An optical read head must stand off from the back of a moving plate so that it runs at its proper height over a scale. The distance from the plate to the back of the head is 13.5 mm. The head's back is 35 x 14 mm, tapped M3 at 12.5 mm either side of its centre; two M3 screws come through the plate on the same axes. A motor coil is fixed to the same plate and fills the space from 4 mm above the head's centreline upwards, over part of the head's length. The head weighs 12 g, but any rocking along the scale becomes a position error. Clean room at 20 ±1 °C. One per stage, 20 a year.

Two loose tubes would bridge the gap, but each could settle at its own length and tilt the head. One bar joins both screws and gives the head a single flat seat, as long as the head itself, 35 mm.

The coil decides the width. It starts 4 mm above the centreline, so I make the bar 7 mm wide, 3.5 mm each side, and keep 0.5 mm clear. The 3.4 mm screw holes then leave 1.8 mm of wall, enough for a piece that is only clamped along its screws.

The thickness, 13.5 mm, sets the head's height over the scale, so the two 35 x 7 mm faces, which the screws pass through, are milled parallel. I use 6061-T6 and anodise it: it is light on a moving carriage, and a head of 12 g asks nothing more of it.

CAD program (FreeCAD, mm):

```python
"""Head spacer.

The origin is under the head's centre, on the surface that carries the scale.
x runs along the scale and z towards the plate; the head's back is at z = 15.
"""

import FreeCAD as App
import Part
from FreeCAD import Vector

BOTH = (-1, 1)

METRIC = {3: (0.5, 3.4, 6.2, 5.5, 2.5), 4: (0.7, 4.5, 8.2, 7, 3), 5: (0.8, 5.5, 10, 8.5, 4),
          6: (1, 6.6, 11, 10, 5), 8: (1.25, 9, 14, 13, 6)}
HEAD_L = 35
HEAD_H = 15
HEAD_BACK = [Vector(s * 12.5, 0, HEAD_H) for s in BOTH]
BEAM_X = 490
HEAD_RECESS = 20
RAIL_SEAT = 1.5
RUNNER_H = 10
PLATE_T = 12
PLATE_X = BEAM_X + RAIL_SEAT - RUNNER_H - PLATE_T
HEAD_SPACER_T = BEAM_X + HEAD_RECESS - HEAD_H - PLATE_X - PLATE_T

spacer = Part.makeBox(HEAD_L, 7, HEAD_SPACER_T, Vector(-HEAD_L / 2, -7 / 2, HEAD_H))
for point in HEAD_BACK:
    spacer = spacer.cut(Part.makeCylinder(METRIC[3][1] / 2, HEAD_SPACER_T, point))

result = spacer
Part.show(result)
```
